This is the two-faced cover of an edge block in a puzzle cube. Small magnets lie behind it, so a child must not be able to open it. Sizes are from the cube's middle; the block lies along z, between +x and +y.

- The shell below is open at x = 26.6 and y = 26.6 mm. It is 18.4 mm wide along z, and its sides toward the face centres start at 9.4 mm and are arched to 18 mm radius, with 4 mm corners.
- Its two flanks are 8.0 mm from the mid-plane inside. Each has two windows 1.8 mm wide, centred 4.1 mm either side of the diagonal, from 24.55 to 26.45 mm out along it.
- Outer faces are at 27.9 mm, each with a flat for a 15.2 mm sticker.
- No mould mark may show on those faces.
- Assembly is by hand, without glue. We need 2.4 million a year.

It goes on once and stays, so the four clips have barbs with a ramp for entry and a square shoulder against pulling out. Each clip is 1.4 mm wide and 1 mm thick. The barb stands out 0.45 mm and catches the window's edge by about 0.4 mm.

Entry bends a clip by the same 0.4 mm over about 7 mm, a strain of 1.5 × 1 × 0.4/7.2² = 1.2 %. ABS takes that, and it also gives a good surface for the stickers. The holding force still has to be tested, because of the magnets behind.

The cap follows the shell's arched outline. It is 1.3 mm thick round the rim and 1.0 mm over the middle, and its outer edges are rounded to 1 mm.

It is moulded along the diagonal, with slides for the barbs. The gate is on a clip, where nobody sees it.

CAD program (CadQuery, mm):

```python
"""Edge cap."""

from math import radians, sqrt, tan
import cadquery as cq

SIZE = 56
FILM = 0.1  # sticker
CAP = 1.3  # purple band at the side of a block
ROUND = 1  # edges of the caps
MID = 9.2  # half the width of the middle layer
PLAY = 0.2  # between pieces that slide
ARCH, SHOULDER = 18, 4  # radii of an edge's side toward the centre
WALL, DRAFT, RAMP = 1, 0.7, 50  # RAMP: flanks of the recess inside a cap
FACE = SIZE / 2 - FILM
RIM = FACE - CAP  # where the caps sit on the bodies
OUT = MID + PLAY  # where an outer layer begins
FLANK = 1.1
CLIP_W = 1.4
CLIP_SPAN = 8.2
CATCH = 26.3
BARB = 0.45
BARB_L = 1.5
BARB_LAND = 0.3
PEAK = RIM * sqrt(2)
EDGE_AXIS = cq.Plane((0, 0, 0), (-1, 1, 0), (1, 1, 0))  # an edge lies along z, between +x and +y
MITRE = cq.Plane((0, 0, 0), (1, 1, 0), (1, -1, 0))  # stands upright between +x and +y


def flank(along):
    """Height of the drafted inside of an edge's flank, at a place along the diagonal."""
    return MID - FLANK - (PEAK - along) * tan(radians(DRAFT))


CLIP_Z = flank(CATCH - BARB_L) - 0.05


def arched(workplane, near, far, width, arch, shoulder):
    """Outline of an edge on a face: square outside, arched toward the centre."""
    half = width / 2
    middle = near + arch
    rise = half - shoulder
    reach = sqrt((arch - shoulder) ** 2 - rise**2)
    ratio = arch / (arch - shoulder)
    x, y = middle - reach * ratio, rise * ratio  # where arch and shoulder meet
    return (
        workplane.moveTo(far, half)
        .lineTo(middle - reach, half)
        .tangentArcPoint((x, y), relative=False)
        .tangentArcPoint((x, -y), relative=False)
        .tangentArcPoint((middle - reach, -half), relative=False)
        .lineTo(far, -half)
        .close()
    )


def edge_outline(workplane, far, inset=0):
    return arched(workplane, OUT + inset, far, 2 * (MID - inset), ARCH - inset, SHOULDER - inset)


def other_side(body):
    """Turn a body from the +x side of an edge to its +y side."""
    return body.rotate((0, 0, 0), (1, 1, 0), 180)


def edge_block(far):
    wedge = (
        cq.Workplane("XY")
        .polyline([(0, 0), (SIZE, 0), (SIZE, SIZE)])
        .close()
        .extrude(SIZE / 2, both=True)
    )
    half = edge_outline(cq.Workplane("YZ"), far).extrude(far).intersect(wedge)
    return half.union(other_side(half))


# recess inside the cap
depth = CAP - WALL
slope = depth * tan(radians(RAMP))
recess = edge_outline(cq.Workplane("YZ", origin=(RIM, 0, 0)), RIM - PLAY, CAP)
recess = edge_outline(recess.workplane(offset=depth), RIM - PLAY - slope, CAP + slope).loft(ruled=True)
hollow = cq.Workplane("XY").box(2 * RIM, 2 * RIM, SIZE).union(recess).union(other_side(recess))

# four clips
length = PEAK - CATCH
spread = 2 * length * tan(radians(DRAFT))
for across in (-CLIP_SPAN / 2, CLIP_SPAN / 2):
    for up in (WALL / 2 - CLIP_Z, CLIP_Z - WALL / 2):
        clip = (
            cq.Workplane(EDGE_AXIS)
            .workplane(offset=CATCH - BARB_L)
            .center(across, up)
            .rect(CLIP_W, WALL)
            .workplane(offset=length)
            .rect(CLIP_W + spread, WALL + spread)
            .loft(ruled=True)
        )
        hollow = hollow.cut(clip)

cap = (
    edge_block(FACE)
    .edges()
    .filter(lambda e: max(e.Center().x, e.Center().y) > FACE - 0.01)
    .fillet(ROUND)
    .cut(hollow)
)
for across in (-CLIP_SPAN / 2, CLIP_SPAN / 2):  # their barbs
    barb = (
        cq.Workplane(MITRE)
        .workplane(offset=across)
        .center(CATCH, CLIP_Z)
        .polyline([(0, -PLAY), (0, BARB), (-BARB_LAND, BARB), (-BARB_L, 0), (-BARB_L, -PLAY)])
        .close()
        .extrude(CLIP_W / 2, both=True)
    )
    cap = cap.union(barb).union(barb.mirror("XY"))

result = cap
```
